Please design the housing over the tool motor at a robot's wrist. It must keep hands and dropped parts off the motor, let warmth out, and lift straight off with the motor still plugged in. Datum: the tool axis and the top of the shelf underneath. The cover's place on the shelf is 60 mm long, half of it before the axis, and 66 wide, its corners cut by 8 mm. Behind it the shelf runs on to the wrist's bracket, which is at least 46 mm wide, rises 112 mm above the shelf and comes as near as 34.5 mm behind the axis. A 42 mm square gearbox and a 40 mm square motor stand on the shelf, up to 116 mm. The motor's plug is on the rear face, 104 mm up, 14 mm wide, and reaches 30 mm behind the axis; its cable hangs down from there. Four M3 spacers stand 20 mm before and behind the axis and 25.5 mm to each side, and end 110 mm up. Each has a 5 mm long stud on top, and a screw from under the shelf holds its foot. Expect knocks in rental use. 200 a year for five years.

Knocks and a shape with built-in bosses point to moulded polycarbonate, and 1,000 covers carry one mould. The wall is about 2.5 mm thick.

The rim follows the shelf's outline, cut corners included, and crosses the shelf in front of the bracket. The sides lean in by 0.6 degrees so that the cover leaves the core, and the top is 125 mm up, with its inside at least 3.5 mm above the motor. Four bosses under the roof hold M3 inserts that sit on the spacers. The spacers' studs are screwed into them, so the spacers come off with the cover, the screws go in from under the shelf and none show on the cover.

The plug reaches through the wall, so the rear face has a slot from the rim to above the plug. It is 19 mm wide at the bottom and 16 at the top. Being open at the rim, it lets the cover lift off over plug and cable, and the mould's core can form it without a slide. The bracket stands about 6 mm behind the slot, too near for a finger to get in from the side. Two rows of narrow vents in the crown let warm air out.

CAD program (build123d, mm):

```python
"""Wrist cover."""

import math
from build123d import *

WALL = 2.5
DRAFT = 1
WRIST_DRAFT = 0.6
INSERT_D = 4
WRIST_COVER, WRIST_COVER_H, WRIST_CROWN, WRIST_CAP = (60, 66), 116, (6, 7.5), (44, 3)      # crown: height, inset
WRIST_CHAMFER, WRIST_COVER_R = 8, 3.5                           # the upright corners of cover and shelf; the cover's are blended
WRIST_BOSS, WRIST_POST_L = (20, 25.5), 110
WRIST_PLUG_Z, WRIST_PLUG = 104, (14, 13, 10)                    # the motor's angled plug: width, length under its socket, height
UP, DOWN = (Align.CENTER, Align.CENTER, Align.MIN), (Align.CENTER, Align.CENTER, Align.MAX)
FLIP = Rot(180, 0, 0)
SIDES = (-1, 1)


def polar(r, angle, about=(0, 0)):
    return about[0] + r * math.cos(math.radians(angle)), about[1] + r * math.sin(math.radians(angle))


def outline(*corners):
    """A polygon through (x, y) or (x, y, corner radius)."""
    face = Face(Wire.make_polygon([c[:2] for c in corners]))
    for x, y, *radius in corners:
        if radius:
            face = face.fillet_2d(radius[0], [face.vertices().sort_by_distance((x, y, 0))[0]])
    return face if face.normal_at().Z > 0 else -face


def mirrored(*corners):
    """Corners of one half, followed by their images across x."""
    return [*corners, *[(x, -y, *r) for x, y, *r in reversed(corners)]]


def belt_line(a, ra, b, rb):
    """The area that a taut band encloses round two circles."""
    angle = math.degrees(math.atan2(b[1] - a[1], b[0] - a[0]))
    lean = math.degrees(math.acos((ra - rb) / math.dist(a, b)))
    p, q, r, s = polar(ra, angle + lean, a), polar(ra, angle - lean, a), polar(rb, angle - lean, b), polar(rb, angle + lean, b)
    return Face(Wire([Edge.make_three_point_arc(p, polar(-ra, angle, a), q), Edge.make_line(q, r),
                      Edge.make_three_point_arc(r, polar(rb, angle, b), s), Edge.make_line(s, p)]))


def hole(d, depth, lead=0):
    Cylinder(d / 2, depth, align=DOWN, mode=Mode.SUBTRACT)
    if lead:
        Cone(d / 2, d / 2 + lead, lead, align=DOWN, mode=Mode.SUBTRACT)


WRIST_BOSSES = [Pos(i * WRIST_BOSS[0], k * WRIST_BOSS[1]) for i in SIDES for k in SIDES]


def plug_slot():
    """Open at the rim, so that the cover lifts off with the motor plugged in."""
    with BuildPart() as p:
        with BuildSketch(Plane.YZ.offset(WRIST_COVER[0] / 2)):
            add(belt_line((0, 0), WRIST_PLUG[0] / 2 + 2.5, (0, WRIST_PLUG_Z), WRIST_PLUG[0] / 2 + 1))
        extrude(amount=-2 * WALL)
    return p.part


def wrist_body(inset):
    (length, width), (crown_h, crown_in), r = WRIST_COVER, WRIST_CROWN, WRIST_COVER_R - inset
    eaves = WRIST_COVER_H - inset / 2
    with BuildPart() as p:
        for z, less in ((0, inset), (eaves, inset + eaves * math.tan(math.radians(WRIST_DRAFT))), (WRIST_COVER_H + crown_h - inset, crown_in + inset / 3)):
            x, y, cut = length / 2 - less, width / 2 - less, WRIST_CHAMFER - less * (2 - math.sqrt(2))
            with BuildSketch(Plane.XY.offset(z)):
                add(outline(*mirrored((-x, y - cut, r), (cut - x, y, r), (x - cut, y, r), (x, y - cut, r))))
        loft(ruled=True)
        with Locations((0, 0, WRIST_COVER_H + crown_h - inset)):
            Cone(WRIST_CAP[0] / 2 - inset, WRIST_CAP[0] / 2 - inset - 0.2, WRIST_CAP[1], align=UP)
    return p.part


outside, room, slot = wrist_body(0), wrist_body(WALL), plug_slot()
with BuildPart() as p:
    add(outside)
    add(room, mode=Mode.SUBTRACT)
    with BuildPart():       # bosses for the inserts
        with Locations(*[h * Pos(0, 0, WRIST_POST_L) for h in WRIST_BOSSES]):
            Cone(INSERT_D + 0.2, INSERT_D + 0.6, WRIST_COVER_H + WRIST_CROWN[0] - WRIST_POST_L, align=UP)
        add(outside, mode=Mode.INTERSECT)
    with Locations(*[h * Pos(0, 0, WRIST_POST_L) * FLIP for h in WRIST_BOSSES]):
        hole(INSERT_D, WRIST_COVER_H - WRIST_POST_L + 1)
    with BuildSketch(Plane.XY.offset(WRIST_COVER_H + 0.3)):
        with GridLocations(4, WRIST_COVER[1] - 9, 8, 2):
            Rectangle(1.6, 5.5)
    extrude(amount=WRIST_CROWN[0], taper=-DRAFT, mode=Mode.SUBTRACT)        # vents
    add(slot, mode=Mode.SUBTRACT)

result = p.part
```
